On top of an underwater vehicle's hull, this part carries an optical modem and the clear cover over it, and keeps out the sea at 30 bar. Heights are from its seat, a flat 38 mm across with an O-ring at 28 mm mean diameter; the hull's crown, of 105 mm radius, rises 2 mm above that flat. An M20 × 1.5 hole leads through 8.7 mm of wall to a lock nut 4 mm thick. The cover is 54 mm across and stands at 14 mm; its bore is 41.6 mm for the first 9 mm, then 40 mm. A guard 66 mm across stands round it at the same height, and three M3 screws hold both, 5 mm further up. The modem has an M16 × 1.5 stem 9 mm long, and its lead runs down into the hull. Twenty a year are needed.

I turn this from 6061-T6 bar in two chuckings and anodise it black.

Below, an M20 stem 15 mm long passes the wall and the nut with 2.3 mm to spare. A relief under the shoulder lets it seat fully on the O-ring. The neck is 36 mm across and 4 mm high, so the 66 mm head above it clears the hull's crown by 2 mm.

The cover slides over a spigot of 39.8 mm with one O-ring groove. Below the groove a step of 41.4 mm fills the cover's wider mouth and gives metal for the three M3 threads. These lie outside the seal, so they can't leak into the hull.

The top has an M16 × 1.5 thread 12 mm deep for the modem, and a 10 mm hole runs right through for its lead. A round head gives a spanner no grip, so three holes of 5 mm in its rim take a hook spanner.

The part in OpenSCAD (millimetres):

```openscad
// Turret base.

$fn = 96;
EPS = 0.01;

SPIGOT_PLAY = 0.2;
SMALL_GROOVE_W = 2.8;
SMALL_GROOVE_DEEP = 1.5;
// 20 degree lead-in for the seals
LEAD_L = 2.2;
LEAD_H = 0.8;
BREAK = 0.5;
STEP_H = LEAD_H;
TURRET_D = 66;
TURRET_SEAT_D = 38;
TURRET_THREAD = 20;
TURRET_STEM = 15;
TURRET_NECK = 4;
TURRET_BASE_H = 14;
// for a hook spanner
SPANNER_HOLE_D = 5;
SPANNER_HOLE_DEEP = 5;
SPANNER_ANGLES = [0, 120, 240];
TURRET_BORE = 40;
TURRET_SPIGOT_L = 18;
TURRET_GROOVE_AT = 12;
TURRET_MOUTH_L = 9;
TURRET_SCREW_AT = 5;
MODEM_THREAD = 16;
TURRET_WAY = 10;
TAP_DRILL = [[3, 2.5], [4, 3.3], [5, 4.2], [6, 5], [10, 8.5], [16, 14.5], [20, 18.5]];
PITCH = [[3, 0.5], [4, 0.7], [5, 0.8], [6, 1], [10, 1.5], [16, 1.5], [20, 1.5]];

TURRET_SPIGOT_R = (TURRET_BORE - SPIGOT_PLAY) / 2;
TURRET_SPIGOT_TOP = TURRET_BASE_H + TURRET_SPIGOT_L;
TURRET_RELIEF = 2.5;
TURRET_RELIEF_D = 17.8;
TURRET_SCREW_ANGLES = [60, 180, 300];
MODEM_TAP_DEEP = 12;
TURRET_TAP_DEEP = 7;

// Full-diameter depth of the drilled hole under a thread that is so deep.
function drill_depth(size, deep) = deep + 2 * lookup(size, PITCH);

// Places a tool on a cylinder about z, with its z axis facing outward.
module radial(r, angle, z) {
    rotate([0, 0, angle])
        translate([r, 0, z])
            rotate([0, 90, 0])
                children();
}

// The room of a blind drilled hole, from z = 0 down.
module drilled(d, deep) {
    rotate_extrude()
        polygon([
            [0, EPS], [d / 2, EPS], [d / 2, -deep],
            [0, -deep - d / 2 / tan(59)]
        ]);
}

// The room of a blind tapped hole, from z = 0 down.
module tapped(size, deep) {
    r = size / 2;
    core = lookup(size, TAP_DRILL) / 2;
    end = drill_depth(size, deep);
    rotate_extrude()
        polygon([
            [0, EPS], [r, EPS], [r, -deep], [core, -deep], [core, -end],
            [0, -end - core / tan(59)]
        ]);
}

// The turned body, without its holes.
module body() {
    r = TURRET_D / 2;
    spigot = TURRET_SPIGOT_R;
    top = TURRET_SPIGOT_TOP;
    stem = TURRET_THREAD / 2;
    groove = TURRET_BASE_H + TURRET_GROOVE_AT;
    neck = TURRET_SEAT_D / 2 - 1;
    floor_r = TURRET_BORE / 2 - SMALL_GROOVE_DEEP;
    mouth = TURRET_BASE_H + TURRET_MOUTH_L - BREAK;

    rotate_extrude()
        polygon([
            // threaded stem and its relief
            [0, -TURRET_STEM],
            [stem - 1, -TURRET_STEM],
            [stem, 1 - TURRET_STEM],
            [stem, -TURRET_RELIEF],
            [TURRET_RELIEF_D / 2, -TURRET_RELIEF],
            [TURRET_RELIEF_D / 2, 0],
            // neck and flange
            [neck, 0],
            [neck, TURRET_NECK],
            [r - BREAK, TURRET_NECK],
            [r, TURRET_NECK + BREAK],
            [r, TURRET_BASE_H],
            // step that fills the mouth of the bore
            [spigot + STEP_H, TURRET_BASE_H],
            [spigot + STEP_H, mouth],
            [spigot, mouth + STEP_H],
            // seal groove and lead-in
            [spigot, groove],
            [floor_r, groove],
            [floor_r, groove + SMALL_GROOVE_W],
            [spigot, groove + SMALL_GROOVE_W],
            [spigot, top - LEAD_L],
            [spigot - LEAD_H, top],
            [0, top]
        ]);
}

difference() {
    body();

    translate([0, 0, TURRET_SPIGOT_TOP])
        tapped(MODEM_THREAD, MODEM_TAP_DEEP);

    translate([0, 0, -TURRET_STEM - EPS])
        cylinder(d = TURRET_WAY, h = TURRET_SPIGOT_TOP + TURRET_STEM + 2 * EPS);

    for (a = TURRET_SCREW_ANGLES)
        radial(TURRET_SPIGOT_R + STEP_H, a, TURRET_BASE_H + TURRET_SCREW_AT)
            tapped(3, TURRET_TAP_DEEP);

    for (a = SPANNER_ANGLES)
        radial(TURRET_D / 2, a, (TURRET_NECK + TURRET_BASE_H) / 2)
            drilled(SPANNER_HOLE_D, SPANNER_HOLE_DEEP);
}
```
